- Keeps a small motor's steel can from touching the supply tracks of the circuit board right under it.
- Datum: the motor's axis, on its flat end face.
- The end face is a 12 mm circle with two flats, 10 mm apart across y.
- Two solder tabs, 0.25 x 0.9 mm, stand at x = ±4.5 mm and pass into the board.
- Two plastic posts, 1.74 mm across at this level, stand at (6, -4) and (-6, 4) mm.
- The gap between motor and board is 0.1 mm.
- It must stay in place while the board is fitted and soldered.
- At most 6 V; up to 60 °C around the servo.
- 60,000 a year.

The 0.1 mm gap decides the form: a single layer of self-adhesive PET film, 0.1 mm thick. It insulates 6 V easily, and it sticks to the motor before the board goes on. Die cutting makes outline and holes in one stroke.

The blank is 12 x 10 mm, the size of the motor's end. Its corners are rounded by 4 mm. Square corners would run into the two posts; rounded, they pass with about 0.1 mm to spare. The price is a bare sliver of about 0.2 mm at both ends of each flat, so no supply track should run under those four corners. Elsewhere the film stands out past the round can by about 0.2 mm at most.

Two 1.4 mm holes let the tabs through. A tab is 0.93 mm across its corners, so there is over 0.2 mm all round. The posts allow less: more than 0.1 mm off centre towards one of them, and the film can run into it. So the film is laid on in a nest that centres it on the can to 0.1 mm, not by hand over the tabs.

The part in FreeCAD (millimetres):

```python
"""Insulator. Keeps the motor's can off the board's supply tracks.

Origin: on the motor's axis, on the film's underside, which lies on the board. The motor's end face is at z = 0.1.
"""

import FreeCAD as App
import Part
from FreeCAD import Vector

TAB_X = 4.5
INSULATOR_L, INSULATOR_W, INSULATOR_R, INSULATOR_T, INSULATOR_HOLE_D = 12.0, 10.0, 4.0, 0.1, 1.4

film = Part.makeBox(INSULATOR_L, INSULATOR_W, INSULATOR_T, Vector(-INSULATOR_L / 2, -INSULATOR_W / 2, 0))
corners = [e for e in film.Edges if abs(e.CenterOfMass.z - INSULATOR_T / 2) < 1e-4]
film = film.makeFillet(INSULATOR_R, corners)
for x in (-TAB_X, TAB_X):
    film = film.cut(Part.makeCylinder(INSULATOR_HOLE_D / 2, INSULATOR_T + 2, Vector(x, 0, -1)))

result = film
Part.show(result)
```
